- Drops between the arms of a spinning steel star and stops a robot joint when the power fails.
- Datum: the guide bush's end on the star's side. Plus is toward the solenoid.
- Bush: hardened, 4.00 mm bore, from 0 to 3.6 mm.
- Star: 1.5 mm thick, between −0.5 and −2.0 mm. It must pass freely when the pin is drawn in.
- Solenoid plunger: 3 mm across with an M2 thread 4.5 mm deep. Its end face stands at 6 mm drawn in and 4 mm dropped.
- A return spring of only 0.18 to 0.26 N moves it, so it must never stick.
- Blow: 1.5 kN sideways, centred at −1.25 mm.
- Dry, inside a closed joint. 12,000 a year.

A 2 mm stroke has to clear the star and then cover its whole thickness. With 6 mm from tip to plunger, the tip stops 0.5 mm short of the star when drawn in and level with its far face when dropped.

The shank is 3.96 mm, which leaves 0.04 mm of play in the bush. If the bush bears 0.6 mm inside its mouth, the blow bends it to 1,500 × 1.85 / 6.1 = 455 MPa. Case hardening 16MnCr5 gives a hard skin for the blow and the sliding over a tough core.

The star bruises the nose, so that is only 3.5 mm thick and a raised edge can't jam in the bore. A short cone leads to the shank.

The pin is turned and its shank ground. The M2 stud is 3.5 mm long and stays soft. A relief at its root, 1.5 mm across, lets the shoulder seat on the plunger.

CAD program (build123d, mm):

```python
"""Brake pin. Case hardened and ground. A blow of 1.5 kN bends it to 450 MPa; its nose is thinner than the bush, so a bruise can't jam it."""

from build123d import *

SLIP = 0.04
LEAD_IN = 0.3
CORE_ROUND = 2
BRAKE_STROKE = 2
BRAKE_PIN = (4, 6)
BRAKE_NOSE = 3.5
PIN_STUD = (2, 3.5)
STUD_RELIEF = (1.5, 1)
CUT = Mode.SUBTRACT


def turned(outside, inside=None, mode=Mode.ADD, on=Plane.XY, rounded=None):
    """Revolves the section between two lines of (radius, level), both rising, about the plane's normal; rounded: a cast corner."""
    inside = inside or [(0, outside[0][1]), (0, outside[-1][1])]
    with BuildSketch(Plane(on.location * Plane.XZ.location)) as section:
        Polygon(*outside, *inside[::-1], align=None)
        if rounded:
            fillet(section.vertices().sort_by_distance((*rounded, 0))[0], CORE_ROUND)
    revolve(section.sketch, Axis(on.origin, on.z_dir), mode=mode)


def stepped(start, *steps, lead=(0, 0)):
    """A line of (radius, level) through steps of (diameter, level of its end); lead: end chamfers, negative in a bore."""
    line = []
    for d, end in steps:
        line += [(d / 2, start), (d / 2, end)]
        start = end
    (r0, z0), (r1, z1) = line[0], line[-1]
    first = [(r0 - lead[0], z0), (r0, z0 + abs(lead[0]))] if lead[0] else line[:1]
    last = [(r1, z1 - abs(lead[1])), (r1 - lead[1], z1)] if lead[1] else line[-1:]
    return first + line[1:-1] + last


def sleeve(outside, bore, z0, z1, mode=Mode.ADD, on=Plane.XY):
    turned(stepped(z0, (outside, z1)), stepped(z0, (bore, z1)), mode, on)


def brake_pin_line(stock=0):
    """Nose, ground shank, and the stud that screws into the plunger."""
    (shank, end), (m, length) = BRAKE_PIN, PIN_STUD
    return (stepped(0, (BRAKE_NOSE, BRAKE_STROKE - 0.5), lead=(LEAD_IN, 0))
            + stepped(BRAKE_STROKE + 2 * stock, (shank - SLIP + 2 * stock, end), (m, end + length), lead=(0, LEAD_IN)))


with BuildPart() as pin:
    turned(brake_pin_line())
    sleeve(BRAKE_PIN[0], STUD_RELIEF[0], BRAKE_PIN[1], BRAKE_PIN[1] + STUD_RELIEF[1], CUT)

result = pin.part
```
